The front of a truck's control box has an opening 696 × 340 mm, and this part closes it flush and carries the operator's controls. From the opening's centre, seen from the front, a touch screen (170 × 126 mm body, M4 screws at 188 × 120 mm) sits 190 mm right and 29.5 mm up; three 22 mm buttons are 125, 185 and 245 mm right and 107.5 mm down, each with a 12 mm lamp 32 mm above; and a lock with a 20 mm barrel is 312 mm left and 40.5 mm up, with M4 screws 64 and 94 mm below it. Two hinges on the right, 125.5 mm down and 122.5 mm up, each take two M6 screws 36 mm apart, 329 mm right of centre; fingers press the controls all day, indoors.

Presses on the screen and buttons would make a flat sheet this wide drum and bow. Folding the top and bottom edges back by 15 mm stiffens it along its 692 mm length, and the side edges stay plain. The material is 2 mm DC01, which folds cleanly; the door is laser cut, so all the openings come in the same cut, and then powder coated.

At 692 × 336 mm it leaves 2 mm all round in the opening. The screen's cut-out is 1 mm larger than its body each way. The buttons get standard 22.3 mm holes.

The hinge screws are M6, too coarse for threads in 2 mm sheet, so four 8.7 mm holes take clinch nuts. With its fittings the door weighs about 4.6 kg, and the hinges, 248 mm apart, each resist a pull of 45 × 346/248 = 63 N.

The model, in build123d:

```python
"""Door. Built in the front view, behind z = 0; y is the height above the floor, and the opening's centre lies at x = 0, y = 1297.5."""

from build123d import *

SIDES = (-1, 1)
Z = Vector(0, 0, 1)
HANG = (Align.CENTER, Align.CENTER, Align.MAX)
CLEAR = {3: 3.4, 4: 4.5, 5: 5.5, 6: 6.6, 8: 9, 10: 11, 12: 13.5}  # ISO 273 medium
BEND_R = {2: 2, 4: 4, 6: 8, 8: 10}  # inside radius for each sheet thickness
PANEL_HOLE = 22.3
CLINCH_HOLE = 8.7
HINGE_HOLE = 18
CASE_T = 2
CASE_LOW = 1105
CASE_TOP = 1490
CASE_Z = (CASE_LOW + CASE_TOP) / 2
DOOR_HALF, DOOR_H, DOOR_GAP, DOOR_FLANGE, DOOR_HINGE_Z = 346, 336, 2, 15, (1172, 1420)
DOOR_HINGE_X = DOOR_HALF + DOOR_GAP / 2
LOCK_AT = (-312, 1338)
LOCK_HOLES = (64, 94)
LOCK_BARREL = 20
SCREEN_AT = (190, 1327)
SCREEN_CUT = (170, 126)
SCREEN_HOLES = (188, 120)
BUTTON_X, BUTTON_Z, PILOT_Z, PILOT_D = (125, 185, 245), 1190, 1222, 12


def grid_of(size, centre=(0, 0)):
    return [(centre[0] + a * size[0] / 2, centre[1] + b * size[1] / 2) for a in SIDES for b in SIDES]


def outline(*corners):
    """A polygon; a third number rounds that corner."""
    face = Face(Wire.make_polygon([c[:2] for c in corners]))
    for corner in corners:
        if len(corner) > 2:
            face = face.fillet_2d(corner[2], [face.vertices().sort_by_distance(corner[:2])[0]])
    return face


def folded(corners, thickness, radius=None):
    """The section of a bent sheet: one face runs through the corners, and the metal lies to its left."""
    radius = radius or BEND_R[thickness]
    points = [Vector(c) for c in corners]
    ways = [(b - a).normalized() for a, b in zip(points, points[1:])]
    near, far = [], []
    for point, before, after in zip(points, ways[:1] + ways, ways + ways[-1:]):
        other = point + Z.cross(before + after) * (thickness / (1 + before.dot(after)))
        turn = before.cross(after).Z
        radii = [(), ()] if abs(turn) < 1e-9 else [(radius + thickness,), (radius,)][:: 1 if turn > 0 else -1]
        near.append((point.X, point.Y, *radii[0]))
        far.append((other.X, other.Y, *radii[1]))
    return outline(*near, *far[::-1])


def bores(plane, diameter, points, depth):
    """Holes that start on a plane and run depth against its normal."""
    with Locations(*[Location(plane) * Pos(*p) for p in points]):
        Cylinder(diameter / 2, depth, align=HANG, mode=Mode.SUBTRACT)


def hinge_holes(centre, leaf, upright):
    """The two screws of a hinge's fixed (1) or moving (-1) leaf, in its panel's sketch."""
    offsets = [(leaf * HINGE_HOLE, s * HINGE_HOLE) for s in SIDES]
    return [(centre[0] + (a if upright else b), centre[1] + (b if upright else a)) for a, b in offsets]


low, high = CASE_Z - DOOR_H / 2, CASE_Z + DOOR_H / 2
with BuildPart() as door:
    with BuildSketch(Plane.YZ):
        add(folded([(high, -DOOR_FLANGE), (high, 0), (low, 0), (low, -DOOR_FLANGE)], CASE_T))
    extrude(amount=DOOR_HALF, both=True)
    with BuildSketch():
        with Locations(SCREEN_AT):
            RectangleRounded(SCREEN_CUT[0] + 1, SCREEN_CUT[1] + 1, 2)
    extrude(amount=-CASE_T, mode=Mode.SUBTRACT)
    bores(Plane.XY, CLEAR[4], grid_of(SCREEN_HOLES, SCREEN_AT) + [(LOCK_AT[0], LOCK_AT[1] - drop) for drop in LOCK_HOLES], CASE_T)
    bores(Plane.XY, LOCK_BARREL + 0.3, [LOCK_AT], CASE_T)
    bores(Plane.XY, PANEL_HOLE, [(x, BUTTON_Z) for x in BUTTON_X], CASE_T)
    bores(Plane.XY, PILOT_D + 0.3, [(x, PILOT_Z) for x in BUTTON_X], CASE_T)
    bores(Plane.XY, CLINCH_HOLE, [p for z in DOOR_HINGE_Z for p in hinge_holes((DOOR_HINGE_X, z), -1, True)], CASE_T)

result = door.part
```
